A battery tray needs an anchor for the clamp's M6 hooked rod, which pulls straight up with 830 N. Take as datum the line where the underside of the tray's battery seat would meet the outside of its back wall. The seat, 1.5 mm steel, is flat for 66 mm forward of it; the wall rises 19.5 mm, leaning back 1.5°; the corner between them has a 4.5 mm outside radius. The car's support lies 8.5 mm below the seat's underside. The battery's back face stands 4.5 mm in front of the datum, and the hook's tip needs 9 mm free behind it. The hook must bear 62 to 81 mm above the datum and up to 15 mm behind it. The place is damp and splashed with acid, and 2,000 are needed a year.

Bending decides the thickness. The rod pulls 12.2 mm behind the battery's lower edge, where the seat is pressed down. If the foot took all of that, a 33 × 2.5 mm strip would see 830 × 12.2 / 34.4 = 294 MPa. S355 stands this; a 2 mm strip would reach 460 MPa.

The strip is laser cut and bent twice. Its foot laps 65 mm under the seat, just inside the flat, and stays 6 mm above the support. The leg follows the wall to just past its rim. The 4 mm inside radius clears the tray's 4.5 mm corner. Six 6 mm spot welds hold the strip to the tray, in pairs 18 mm apart: 7 and 49 mm from the foot's end, and 12 mm up the leg. Strip and tray are painted after welding, against the damp and acid.

Above the rim the ear leans out by 7°, which leaves at least 9.6 mm between the eye and the battery; at the wall's own 1.5° only about 6 mm would remain. The 11.5 mm eye lets the bent end of an M6 rod pass, and the hook bears 69 mm above the datum.

The model, in build123d:

```python
"""Bracket."""

from build123d import *

FLARES = (1.5, 24, 1.5, 5, 2)               # degrees: front, right, back, diagonal and left wall
BRACKET_T = 2.5
BRACKET_W = 33
BEND_R, TIP_R = 4, 1.5
FOOT_L = 65                                 # laps under the battery seat, just inside its flat
LEG_L = 21                                  # lies on the back wall up to its rim
EAR_L = 54
EAR_LEAN = 7
EYE_DOWN = 11                               # from the ear's tip
EYE_D = 11.5                                # takes the hook of an M6 or 1/4 inch clamp rod
LEG_LEAN = FLARES[2]
KNEE = Vector(0, 0, LEG_L).rotate(Axis.X, -LEG_LEAN)
EAR_TIP = KNEE + Vector(0, 0, EAR_L).rotate(Axis.X, -EAR_LEAN)
EYE = Plane(Pos(EAR_TIP) * Rot(X=-90 - EAR_LEAN) * Pos(0, EYE_DOWN))

with BuildPart() as bracket:
    # Foot, leg and ear, bent from one strip
    with BuildSketch(Plane.YZ):
        with BuildLine():
            FilletPolyline((-FOOT_L, 0), (0, 0), (KNEE.Y, KNEE.Z), (EAR_TIP.Y, EAR_TIP.Z),
                           radius=(BEND_R, BEND_R + BRACKET_T))
            offset(amount=BRACKET_T, side=Side.RIGHT)
        make_face()
    extrude(amount=BRACKET_W / 2, both=True)
    foot_end, ear_end = faces().sort_by(Axis.Y)[0], faces().sort_by(Axis.Z)[-1]
    fillet((foot_end.edges() + ear_end.edges()).filter_by(Axis.X, reverse=True), TIP_R)
    # Eye for the clamp rod
    with BuildSketch(EYE):
        Circle(EYE_D / 2)
    extrude(amount=BRACKET_T, mode=Mode.SUBTRACT)

result = bracket.part
```
